On a robot's lift drive, a motor shaft points down into the arm and ends flush with the lower face of its belt pulley, which measures 43.3 mm over the teeth; the 16 mm belt's back stands at 46.3 mm diameter. The belt needs a guide on this lower side only, since the other pulley guides it from above. There is an M6 thread 14 mm deep in the shaft's end, and the arm's floor lies 3 mm below the pulley, hollowed a further 5 mm round the shaft's axis; each of 200 robots a year takes one.

Only 3 mm separates pulley and floor, so the guide must be thin. I use a flat disc of 1.5 mm steel sheet, which leaves 1.5 mm of running clearance.

It is 48 mm across, or 0.8 mm beyond the belt's back. The belt's whole edge meets the disc, but the disc stays as small as the job allows.

The threaded shaft end gives the fixing: one 6.6 mm hole in the middle for an M6 screw, whose low head turns in the floor's hollow. The disc lies across both shaft end and pulley, so it also keeps the pulley from sliding off. Because it comes away with one screw, the belt can be put on first and the disc after it.

Laser cutting gives the outline and hole in one step. Tumbling takes off the burr, and zinc keeps rust off the belt.

The part in build123d (millimetres):

```python
"""Lift drive flange."""

from build123d import *

CLEARANCE = {3: 3.4, 4: 4.5, 5: 5.5, 6: 6.6, 8: 9.0, 10: 11.0, 12: 14.0, 14: 15.5}
SHEET = 1.5
LIFT_FLANGE_D = 48
FLIP = Rot(180, 0, 0)
STANDING = (Align.CENTER, Align.CENTER, Align.MIN)
HANGING = (Align.CENTER, Align.CENTER, Align.MAX)


def on_top(points, z):
    """Places on a face that looks up."""
    return [Pos(x, y, z) for x, y in points]


def below(points, z):
    """Places on a face that looks down."""
    return [Pos(x, y, z) * FLIP for x, y in points]


def disc(d, z0, z1, at=((0, 0),), mode=Mode.ADD):
    with Locations(*on_top(at, min(z0, z1))):
        Cylinder(d / 2, abs(z1 - z0), align=STANDING, mode=mode)


def bore(d, z0, z1, at=((0, 0),), lead=0.0):
    """A bore from its mouth at z0 to its floor at z1."""
    disc(d, z0, z1, at, Mode.SUBTRACT)
    if lead:
        with Locations(*(on_top if z0 > z1 else below)(at, z0)):
            Cone(d / 2, d / 2 + lead, lead, align=HANGING, mode=Mode.SUBTRACT)


d = LIFT_FLANGE_D
inside = CLEARANCE[6]
thickness = SHEET

with BuildPart() as part:
    disc(d, 0, thickness)
    bore(inside, 0, thickness)

result = part.part
```
